- Separates cylinder and crank room in a cryopump's helium drive, and holds its valves. Datum: centre of the cylinder flange's face, z up; (x, y) in mm.
- Cylinder: 80 bore; displacer rises to z −11. M5 threads on a 115 circle at 0, 180, 240, 300°; studs at 75, 105° under the motor, nuts turned by spanner.
- Crank housing at z 49: room 64 x 52 centred (0, 11); M5 threads (±39, −24), M6 (±46, 27); 4 mm dowels (−44, 12), (29, −24) align its rod bushing with this part's; safety-valve passage (42, 15), open to the cylinder.
- Rod 9.95, seal 10 x 14 x 4, bushing 16 x 10.
- Poppets, 9 mm heads, opened downward: inlet (−14, 17.5), exhaust (14, 26.5). Springs 8.6 across.
- Rocker posts, 13.9 across, 7.95 tongues: (24, 17.5), (−24, 26.5).
- Supply fitting M16 x 1.5 at 135°, z 16.
- Helium: supply 20 bar, return 7, safety 25.
- 300 a year.

The supply, both valves' galleries and the safety passage run through this plate, so it is one piece of 6061-T6, turned from bar, then milled and drilled from five directions.

A 79.9 mm spigot enters the cylinder with an O-ring in a groove. At 25 bar it is pushed up with 2.5 × 5,027 mm² = 12.6 kN, or 2.1 kN on each of six M5 fastenings. Beyond y = ±45 mm the plate is cut down to z 31; at the back this makes room for the stud nuts and a spanner.

The poppets seat at z 30 in chambers bored from below. Higher pressure lies under their heads and helps to hold them shut. 6 mm galleries join the throats to cylinder and crank room.

The safety passage lies 45 mm off the axis, outside the spigot's 40 mm radius, so a straight hole would miss the cylinder. A 5 mm hole slanted at 20° reaches it.

Rod seal and bushing bear on two sides of a 2 mm web. Bushing seat and dowel holes share one set-up, which keeps the rod's bushings in line.

CAD program (FreeCAD, mm):

```python
"""Valve plate."""

import math

import FreeCAD as App
import Part
from FreeCAD import Vector


def polar(radius, angle):
    return radius * math.cos(math.radians(angle)), radius * math.sin(math.radians(angle))


def circle(radius, angles):
    return [polar(radius, a) for a in angles]


def steps(z, *lands):
    """Outline [(r, z), ...] of a round piece that starts at z; each land is (diameter, z of its end)."""
    outline = []
    for d, end in lands:
        outline += [(d / 2, z), (d / 2, end)]
        z = end
    return outline


PITCH = {3: 0.5, 4: 0.7, 5: 0.8, 6: 1, 8: 1, 12: 1, 16: 1.5, 18: 1, 20: 1}  # fine from M8 up
CLEAR, COUNTERBORE = {5: 5.5, 6: 6.6}, {5: 9, 6: 11}
GLAND = 1.55  # depth of a seat for a 2 cord: 22% squeeze
PORT_RECESS = 5.5  # O-ring recess of a threaded port, over the thread's diameter
HELIUM_DEPTH = 14.5
HEAD_R = 57.5
HEAD_HOLES, HEAD_STUDS = circle(HEAD_R, (0, 180, 240, 300)), circle(HEAD_R, (75, 105))  # under the motor, nuts for a spanner
ROD_PASS = 10.5  # hole in the web: the rod stays clear of it as the bushings wear
BUSH_SEAT = 16
BUSH_L = 10
CAM_Y = (17.5, 26.5)
PIVOT_X, VALVE_X = 24, 14
POST_SEAT = (16, 8, 2)
POST_SEAT_DEPTH = 2
PIN_DRILL = 3.8
PIN_TIGHT = 3.98
PLATE_D, PLATE_H, SPIGOT, STEP_Y, STEP_Z = 128, 49, 10, 45, 31
PLATE_OUT = steps(-SPIGOT, (79.9, -7.3), (76.1, -4), (79.9, 0), (PLATE_D, PLATE_H))
HEAD_SEAT, VALVE_SEAT, VALVE_THREAD = 22.5, 30, 10.5
THROAT_D = 7.8
THROAT_TOP = 41
VALVE_GUIDE_SEAT = 10
ROD_SEAL_Z, ROD_SEAL_H, BUSH_Z = 2, 4, 8  # seal and bushing bear on the two sides of a web
PLATE_IN = (steps(-SPIGOT, (18, -1.5), (17, 0)) + [(7.5, 0)]
            + steps(1.5, (14, ROD_SEAL_Z + ROD_SEAL_H), (ROD_PASS, BUSH_Z), (BUSH_SEAT, BUSH_Z + BUSH_L), (BUSH_SEAT + 0.5, PLATE_H)))
VALVES = [(-VALVE_X, CAM_Y[0]), (VALVE_X, CAM_Y[1])]  # inlet, exhaust
POSTS = [(PIVOT_X, CAM_Y[0]), (-PIVOT_X, CAM_Y[1])]
GALLERY_D, GALLERY_Z, GALLERY_Y = 6, 37, 6
SUPPLY_ANGLE, SUPPLY_R, SUPPLY_Z, SUPPLY_L, SPOT_FACE = 135, 62, 16, 40, 24.5
HOUSING_SCREWS = {5: [(-39, -24), (39, -24)], 6: [(46, 27), (-46, 27)]}  # the rear pair bears two thirds of the gas load
HOUSING_SEAT, DOWELS, DOWEL_DEPTH = 7, [(-44, 12), (29, -24)], 6  # dowels keep the rod's two bushings in line
SAFETY_AT, RISER_X = (15, 15), 42  # the safety valve opens off the cylinder, which the valves can shut in
RISER_AT, RISER_D, RISER_SEAL = (RISER_X, SAFETY_AT[0]), 3, (7.2, 1.15)
SLANT_D, SLANT_Z, SLANT_ANGLE = 5, 31, 20
SLANT_L, SLANT_SPOT = 41.5, 8  # the drill starts on a spot face, square to its axis
ROOM_W = 64
ROOM_L = 52
ROOM_Y = 11
ROOM_ROUND = 10.5
ROOM_SEAL, ROOM_GROOVE = 3.5, 3  # the O-ring's offset from the room, its groove's width


def turned(outline):
    points = [(0, outline[0][1]), *outline, (0, outline[-1][1]), (0, outline[0][1])]
    half = Part.Face(Part.makePolygon([Vector(r, 0, z) for r, z in points]))
    return half.revolve(Vector(0, 0, 0), Vector(0, 0, 1), 360)


def holes(face, places, d, depth):
    """Cylinders that go down from a face, a placement whose z points out of the material."""
    return [Part.makeCylinder(d / 2, depth, Vector(x, y, -depth)).transformed(face.toMatrix())
            for x, y in places]


def tapped(face, places, d, depth):
    """Blind threads, drilled two pitches deeper."""
    return holes(face, places, d, depth) + holes(face, places, d - PITCH[d], depth + 2 * PITCH[d])


def reamed(face, places, d, depth):
    return holes(face, places, d, depth) + holes(face, places, PIN_DRILL, depth + 1)


def port(face, place, d, depth):
    return holes(face, [place], d + PORT_RECESS, GLAND) + tapped(face, [place], d, depth)


def pocket(place, length, width, radius, depth):
    """A block with round corners, sunk into the top."""
    x, y = place
    block = Part.makeBox(length, width, depth, Vector(x - length / 2, y - width / 2, PLATE_H - depth))
    return block.makeFillet(radius, [e for e in block.Edges if e.BoundBox.ZLength > depth / 2])


def above(z):
    return App.Placement(Vector(0, 0, z), App.Rotation())


def below(z):
    """An underside; its x and y are the piece's y and x."""
    return App.Placement(Vector(0, 0, z), App.Rotation(Vector(1, 1, 0), 180))


def swapped(places):
    return [(y, x) for x, y in places]


def side(radius, angle, z):
    out = Vector(*polar(1, angle), 0)
    return App.Placement(Vector(*polar(radius, angle), z),
                         App.Rotation(Vector(0, 0, 1), Vector(0, 0, 0), out, "ZXY"))


CENTRE = [(0, 0)]

top, underside = above(PLATE_H), below(-SPIGOT)
plate = turned(PLATE_OUT)
cuts = [turned(PLATE_IN)]
for y in (-STEP_Y - 30, STEP_Y):
    cuts.append(Part.makeBox(PLATE_D, 30, PLATE_H, Vector(-PLATE_D / 2, y, STEP_Z)))
cuts += holes(top, HEAD_HOLES + HEAD_STUDS, CLEAR[5], PLATE_H)
cuts += holes(top, HEAD_HOLES, COUNTERBORE[5], PLATE_H - HEAD_SEAT)
for d, places in HOUSING_SCREWS.items():
    cuts += holes(top, places, CLEAR[d], PLATE_H)
    cuts += holes(below(0), swapped(places), COUNTERBORE[d], HOUSING_SEAT)
cuts += reamed(top, DOWELS, PIN_TIGHT, DOWEL_DEPTH)

# Seats of the valve guides, throats, spring chambers and plug threads
cuts += holes(top, VALVES, VALVE_GUIDE_SEAT, PLATE_H - THROAT_TOP)
cuts += holes(top, VALVES, THROAT_D, PLATE_H)
cuts += holes(underside, swapped(VALVES), 11, SPIGOT + VALVE_SEAT)
cuts += holes(underside, swapped(VALVES), 12, VALVE_THREAD)
cuts += [pocket(place, *POST_SEAT, POST_SEAT_DEPTH) for place in POSTS]
cuts += tapped(top, POSTS, 3, 10)

# Supply port to the inlet chamber
supply = side(SUPPLY_R, SUPPLY_ANGLE, SUPPLY_Z)
cuts += holes(side(SUPPLY_R + 5, SUPPLY_ANGLE, SUPPLY_Z), CENTRE, SPOT_FACE, 5)
cuts += port(supply, (0, 0), 16, HELIUM_DEPTH)
cuts += holes(supply, CENTRE, GALLERY_D, SUPPLY_L)

# Galleries: from the inlet's throat down to the cylinder, from the exhaust's up to the crank room
back, mouths = side(STEP_Y, 90, GALLERY_Z), [(0, x) for x, _ in VALVES]
cuts += holes(back, mouths, GALLERY_D, STEP_Y - GALLERY_Y)
cuts += tapped(back, mouths, 8, 10)
cuts += holes(underside, [(GALLERY_Y, -VALVE_X)], GALLERY_D, SPIGOT + GALLERY_Z + GALLERY_D / 2 + 1)
cuts += holes(top, [(VALVE_X, GALLERY_Y)], GALLERY_D, PLATE_H - GALLERY_Z + GALLERY_D / 2 + 1)

# From the cylinder up to the safety valve
slant = App.Placement(Vector(*RISER_AT, SLANT_Z), App.Rotation(Vector(0, 1, 0), SLANT_ANGLE))
cuts += holes(slant, CENTRE, SLANT_D, SLANT_L)
cuts.append(Part.makeCone(SLANT_D / 2, 0, 0.18 * SLANT_D).transformed(slant.toMatrix()))
cuts += holes(slant * below(-SLANT_L - SLANT_SPOT), CENTRE, SLANT_SPOT, SLANT_SPOT)
cuts += holes(top, [RISER_AT], RISER_D, PLATE_H - SLANT_Z + 1)
cuts += holes(top, [RISER_AT], *RISER_SEAL)
outer, inner = [pocket((0, ROOM_Y), ROOM_W + 2 * grow, ROOM_L + 2 * grow, ROOM_ROUND + grow, GLAND)
                for grow in (ROOM_SEAL + ROOM_GROOVE / 2, ROOM_SEAL - ROOM_GROOVE / 2)]
cuts.append(outer.cut(inner))

for tool in cuts:
    plate = plate.cut(tool)

result = plate.removeSplitter()
Part.show(result)
```
